This is the only control on a household floor robot: one press starts it, the next stops it. Heights are from the face of the circuit board, positions from the switch's axis.

- Switch: body 5.8 mm square, top at 7. Square stem 2.8 mm, top at 10 when out; travel 2 mm, about 2 N, latching.
- Housing: opening 19.2 x 25.7 mm with corners of about 4 mm, from 6.3 up to the deck at 11.3. At its underside a lead-in widens it to 20.4 x 26.9.
- The button must not rub in the opening or fall out through it, and must work when pressed at its edge.
- A charge lamp on the board, 5.7 mm forward of the switch, must be visible.
- Dry rooms, household dust. 200,000 a year.

A button this wide on a 2.8 mm stem tips when someone presses its edge. So the switch's body guides it: a square skirt with walls 1.3 to 1.4 mm thick slides over the body with 0.2 to 0.3 mm play. It overlaps the body by 4.6 mm when out and 6.6 mm when pressed. The stem presses into a socket 0.9 mm deep.

The skirt reaches 2.2 mm below the flange, for a push at the button's long ends. Its lead-in and the bevelled top edge of the switch's body take 0.7 mm off the overlap that bears. A skirt that ends level with the flange overlaps by 4.4 mm at most. Dry, at a friction of 0.25, a push 12 mm off the axis then makes friction of 2 x 0.25 x 12 / 3.7 = 1.6 times itself, and the button jams. Length alone does not cure that: dry, the longer skirt still makes 2 x 0.25 x 12 / 3.9 = 1.5 times the push when out. So it is also fitted with a little ABS-safe grease. At a friction of 0.1 and an overlap of 4.6 mm, of which 3.9 mm bears, 2 x 0.1 x 12 / 3.9 = 0.6 of the push is lost, and the rest works the switch: about 5 N is enough there.

When pressed, the skirt stands 0.4 mm over the board. The board's designer is asked to keep 4.5 mm to every side of the switch's axis free of other parts.

With the guiding done there, the outside can stay about 0.5 mm clear of the housing. The cap is 18 x 24.5 mm on top and stands 0.2 mm above the deck. A flange of 21 x 27.5 mm lies 0.5 mm under the opening, 0.3 mm wider a side than its mouth, and keeps the button in.

It is moulded in ABS with a 1.5 mm top. All hollows open downward, so the mould needs no side action. A 1.2 mm hole lets the lamp show.

CAD program (FreeCAD, mm):

```python
"""Button. x (forward) and y are counted from the switch's axis, z from the floor: the circuit board's face lies at z = 44.7.

Only BUTTON_X (the switch's axis) and LAMP_X are counted from the robot's axis.
"""

import math
import FreeCAD as App
import Part
from FreeCAD import Vector

THIN = 1.5  # inner pieces
DRAFT = 1
FINE_DRAFT = 0.6  # ribs, bores and cores
PRESS = 0.06  # interference of the switch's stem in its socket
RUN = 0.15  # play of a running fit
LEAD_IN = 0.3
BUTTON_X, BUTTON_SIZE, BUTTON_R = 60.3, (18, 24.5), 3.5
BUTTON_TOP_Z = 56.2
COLLAR_Z = 51
BUTTON_PLAY = 0.5
BUTTON_FLANGE, BUTTON_SOCKET, BUTTON_SKIRT = 1.5, 0.9, 1.4
SKIRT_Z = 47.1  # the skirt's foot: 2.2 below the flange, and 0.4 over the board when pressed
LAMP_X, LAMP_D = 66, 1.2
SWITCH_W = 5.8
SWITCH_STEM = 2.8


def oblong(long, wide, z, r=0):
    """A rectangular outline at z, of half sizes long and wide, with corners of radius r."""
    x, y = long - r, wide - r
    if not r:
        return Part.makePolygon([Vector(x, y, z), Vector(-x, y, z), Vector(-x, -y, z), Vector(x, -y, z), Vector(x, y, z)])
    centres = [Vector(x, y, z), Vector(-x, y, z), Vector(-x, -y, z), Vector(x, -y, z)]
    ways = [Vector(r, 0, 0), Vector(0, r, 0), Vector(-r, 0, 0), Vector(0, -r, 0)]
    edges = []
    for i in range(4):
        after = (i + 1) % 4
        edges.append(Part.makeCircle(r, centres[i], Vector(0, 0, 1), 90 * i, 90 * (i + 1)))
        edges.append(Part.makeLine(centres[i] + ways[after], centres[after] + ways[after]))
    return Part.Wire(edges)


def slab(long, wide, z0, z1, angle=0, r=0):
    """The outline at z0, drawn to z1 and narrowing on the way by the draft angle."""
    if not angle:
        return Part.Face(oblong(long, wide, z0, r)).extrude(Vector(0, 0, z1 - z0))
    inset = abs(z1 - z0) * math.tan(math.radians(angle))
    end = oblong(long - inset, wide - inset, z1, r - inset if r else 0)
    return Part.makeLoft([oblong(long, wide, z0, r), end], True, True)


def button_plan(grow, z0, z1, angle=DRAFT):
    long, wide = (size / 2 + grow for size in BUTTON_SIZE)
    return slab(long, wide, z0, z1, angle, BUTTON_R + grow)


flange, under = COLLAR_Z - BUTTON_PLAY, BUTTON_TOP_Z - THIN
button = button_plan(0.1, flange, BUTTON_TOP_Z)
button = button.makeFillet(0.6, [e for e in button.Edges if e.CenterOfMass.z > BUTTON_TOP_Z - 0.01])
button = button.fuse(button_plan(BUTTON_FLANGE, flange - 1.2, flange, 0)).removeSplitter()  # trapped under the collar
button = button.cut(button_plan(-1.2, flange - 1.2, under))
mouth, half = under - BUTTON_SOCKET, (SWITCH_STEM - PRESS) / 2
inside = (SWITCH_W + RUN) / 2
outside = inside + BUTTON_SKIRT
button = button.fuse(slab(outside, outside, under, SKIRT_Z, FINE_DRAFT)).removeSplitter()  # a skirt slides, greased, on the switch's body and takes a push on the button's edge
button = button.cut(slab(inside, inside, mouth, SKIRT_Z, -FINE_DRAFT))
button = button.cut(slab(inside + LEAD_IN, inside + LEAD_IN, SKIRT_Z, SKIRT_Z + 0.6, 30))
button = button.cut(slab(half, half, mouth, under))  # socket for its stem
button = button.cut(Part.makeCylinder(LAMP_D / 2, BUTTON_TOP_Z - under, Vector(LAMP_X - BUTTON_X, 0, under)))

result = button.removeSplitter()
Part.show(result)
```
